- Houses the user connections of a SCARA robot, above its shoulder.
- It stands on a 10 mm plate. Datum: shoulder axis, z = 0 on the plate's top.
- The plate has a round nose of 67 mm radius on the axis and widens to 148 mm at x = -182. M5 threads at (-166, ±42) and (12, ±46). Lines come up through an opening at (-148, 0), 38 mm long in x and 64 mm wide. Four M6 screw heads stand 6 mm high on the plate at (-170, ±58) and (-134, ±58).
- To carry: an M40 conduit fitting at (-135, 0); a 42 x 36 mm status display facing forward, 14 mm deep behind its frame; a lamp, a button and a socket with M16 barrels; three M8 x 0.75 and two M10 x 1 air unions.
- Barrels and unions reach up to 16 mm inside; their lines must turn below them.
- In front, the folded arm passes 110 mm from the shoulder axis. The shoulder turns 105° and the elbow 150° to either side.
- Dry hall; plugs are pushed in by hand. 400 a year.

Cables come up from below, and all fittings sit in the top or the nose, so this is a hood over a flat plate. I cast it in A356 over a sand core, with 5 mm walls and 2° of draft. The wall itself takes the union threads.

At 71 mm high, 55 mm remain under the deepest barrel for lines to turn. The 68 mm nose radius follows the plate and stays 42 mm clear of the arm folded in front of it. That holds in front only: with the elbow folded to its full 150° and the shoulder swung past about 74° the same way, the arm strikes the housing's flank. Further round, less fold is enough: with the shoulder at its full 105°, the arm strikes from about 132° at the elbow. No smaller housing cures this: with both joints at their ends, the arm's nose would lie across the plate itself. So I ask the controller's programmer for a limit, to be set before the robot runs: turned the same way, shoulder and elbow may add up to 215° at most. At full fold the shoulder then stops at 65°, where the arm passes the housing with 16 mm to spare; with the shoulder at 105°, the elbow stops at 110°.

The nose is round but the display is flat, so a 43 x 37 mm recess is milled back to x = 61, with a smaller window for its body. Inside, the casting is flat there to keep 5 mm of wall.

Four 13 mm columns carry long screws from the top down to the plate; no flange is needed outside. The columns and the flat behind the display have 1° of draft, for without it the core would tear as it leaves its box: the columns grow from 13 mm at the plate to 15.3 mm under the roof, and the flat comes 1.2 mm further in there. That would leave only 2 mm of sand between the rear columns and the back wall, so a web, 10 mm wide at the plate, joins each of them to it. Under the conduit fitting, a boss 70 mm across and 4 mm high brings the metal to 9 mm. Lamp, button and socket sit on the centre line with the unions on either side.

The part in FreeCAD (millimetres):

```python
"""Connector housing."""

import math

import FreeCAD as App
import Part
from FreeCAD import Vector

UP = Vector(0, 0, 1)
DOWN = Vector(0, 0, -1)
STOCK = 2.5  # on cast faces that are machined


def lean(height, angle):
    return height * math.tan(math.radians(angle))


def both_sides(points, z):
    return [Vector(x, side * y, z) for x, y in points for side in (1, -1)]


TOWER_BACK = -183
NECK_HALF = 75
SOCKET_HOLE = 16.2
HEAD_H = 71
HEAD_NOSE_R = 68
HEAD_CORNER = 14
HEAD_EDGE = 7
HEAD_DRAFT = 2
HEAD_WALL, HEAD_COLUMN_D = 5, 13
HEAD_WEB = 10  # joins each rear column to the back wall
CORE_DRAFT = 1  # columns, webs and flat grow from the plate to the roof
HEAD_SCREWS, HEAD_SINK = [(-166, 42), (12, 46)], 5
CONDUIT_X = -135
CONDUIT_HOLE = 40.5
CONDUIT_BOSS_D, CONDUIT_BOSS_H = 70, 4
CONDUIT_Z = HEAD_H + CONDUIT_BOSS_H
DISPLAY_X, DISPLAY_Z, DISPLAY_W, DISPLAY_H = 61, 30, 42, 36
# diameter, depth, points, way out of the hole
HEAD_HOLES = {
    "sinks": (9.5, HEAD_SINK, both_sides(HEAD_SCREWS, HEAD_H), UP),
    "screws": (6, HEAD_H - HEAD_SINK, both_sides(HEAD_SCREWS, 0), DOWN),
    "conduit": (CONDUIT_HOLE, HEAD_WALL + CONDUIT_BOSS_H, [Vector(CONDUIT_X, 0, CONDUIT_Z)], UP),
    "lamp": (SOCKET_HOLE, HEAD_WALL, [Vector(32, 0, HEAD_H)], UP),
    "button": (SOCKET_HOLE, HEAD_WALL, [Vector(-14, 0, HEAD_H)], UP),
    "user": (SOCKET_HOLE, HEAD_WALL, [Vector(-62, 0, HEAD_H)], UP),
    "air 4": (8, HEAD_WALL, [Vector(x, 46, HEAD_H) for x in (-85, -55, -25)], UP),
    "air 6": (10, HEAD_WALL, [Vector(x, -46, HEAD_H) for x in (-70, -35)], UP),
}
# centre of the outer face, length along y, width along z, corner radius, depth along -x
HEAD_WINDOWS = [
    (Vector(HEAD_NOSE_R, 0, DISPLAY_Z), DISPLAY_W + 1, DISPLAY_H + 1, 3.5, HEAD_NOSE_R - DISPLAY_X),
    (Vector(DISPLAY_X, 0, DISPLAY_Z), DISPLAY_W - 6, DISPLAY_H - 6, 3.5, 7),
]


def boss(d, z0, z1, x=0, y=0):
    """A cast boss, d across at its top."""
    return Part.makeCone(d / 2 + lean(z1 - z0, 3), d / 2, z1 - z0, Vector(x, y, z0))


def prism(points, along):
    """Extrudes a polygon."""
    return Part.Face(Part.makePolygon(points + points[:1])).extrude(along)


def hole_cutters(d, depth, points, way):
    return [Part.makeCylinder(d / 2, depth, p, way * -1) for p in points]


def window_cutter(centre, length, width, radius, depth):
    box = Part.makeBox(depth, length, width, centre - Vector(depth, length / 2, width / 2))
    return box.makeFillet(radius, [e for e in box.Edges if e.BoundBox.XLength > depth / 2])


def head_plan(inset, z):
    """Outline of the connector housing: a round nose on the shoulder axis, widening to the back."""
    flare = math.atan2(NECK_HALF - HEAD_NOSE_R, -TOWER_BACK)
    r, back = HEAD_NOSE_R - inset, TOWER_BACK + inset
    x, y = r * math.sin(flare), r * math.cos(flare)
    corner = HEAD_CORNER - inset
    cx = back + corner
    cy = (r - corner - cx * math.sin(flare)) / math.cos(flare)
    middle = (1.5 * math.pi - flare) / 2  # direction of the middle of the corner arc

    nose = Vector(x, y, z)
    side = Vector(cx + corner * math.sin(flare), cy + corner * math.cos(flare), z)
    mid = Vector(cx + corner * math.cos(middle), cy + corner * math.sin(middle), z)
    rear = Vector(back, cy, z)
    nose2, side2, mid2, rear2 = [Vector(p.x, -p.y, z) for p in (nose, side, mid, rear)]
    curves = [
        Part.Arc(nose2, Vector(r, 0, z), nose),
        Part.LineSegment(nose, side),
        Part.Arc(side, mid, rear),
        Part.LineSegment(rear, rear2),
        Part.Arc(rear2, mid2, side2),
        Part.LineSegment(side2, nose2),
    ]
    return Part.Wire([c.toShape() for c in curves])


def head_block(inset, top, radius):
    """The drafted outline from below the plate up to top, with a rounded top edge."""
    upper = head_plan(inset + lean(top + STOCK, HEAD_DRAFT), top)
    block = Part.makeLoft([head_plan(inset, -STOCK), upper], True, True)
    return block.makeFillet(radius, [e for e in block.Edges if e.CenterOfMass.z > top - 0.01])


def head_skin():
    skin = head_block(0, HEAD_H, HEAD_EDGE)
    return skin.fuse(boss(CONDUIT_BOSS_D, HEAD_H, CONDUIT_Z, CONDUIT_X)).removeSplitter()


def head_room():
    room = head_block(HEAD_WALL, HEAD_H - HEAD_WALL, 3)
    foot, top = -lean(STOCK, CORE_DRAFT), lean(HEAD_H, CORE_DRAFT)  # what the draft adds at either end
    flat = DISPLAY_X - HEAD_WALL  # behind the display
    front = [(flat - foot, -STOCK), (HEAD_NOSE_R, -STOCK), (HEAD_NOSE_R, HEAD_H), (flat - top, HEAD_H)]
    room = room.cut(prism([Vector(x, -HEAD_NOSE_R, z) for x, z in front], Vector(0, 2 * HEAD_NOSE_R, 0)))
    for p in both_sides(HEAD_SCREWS, -STOCK):
        room = room.cut(Part.makeCone(HEAD_COLUMN_D / 2 + foot, HEAD_COLUMN_D / 2 + top, HEAD_H + STOCK, p))
    for x, y, _ in both_sides(HEAD_SCREWS[:1], 0):  # the sand behind the rear columns would be too thin
        half = HEAD_WEB / 2
        web = [(y - half - foot, -STOCK), (y + half + foot, -STOCK), (y + half + top, HEAD_H), (y - half - top, HEAD_H)]
        room = room.cut(prism([Vector(x, v, z) for v, z in web], Vector(TOWER_BACK - x, 0, 0)))
    return room.removeSplitter()


housing = head_skin().cut(head_room())
housing = housing.cut(Part.makeBox(300, 200, 10, Vector(-200, -100, -10)))  # machined plate face
for holes in HEAD_HOLES.values():
    housing = housing.cut(hole_cutters(*holes))
for window in HEAD_WINDOWS:
    housing = housing.cut(window_cutter(*window))

result = housing.removeSplitter()
Part.show(result)
```
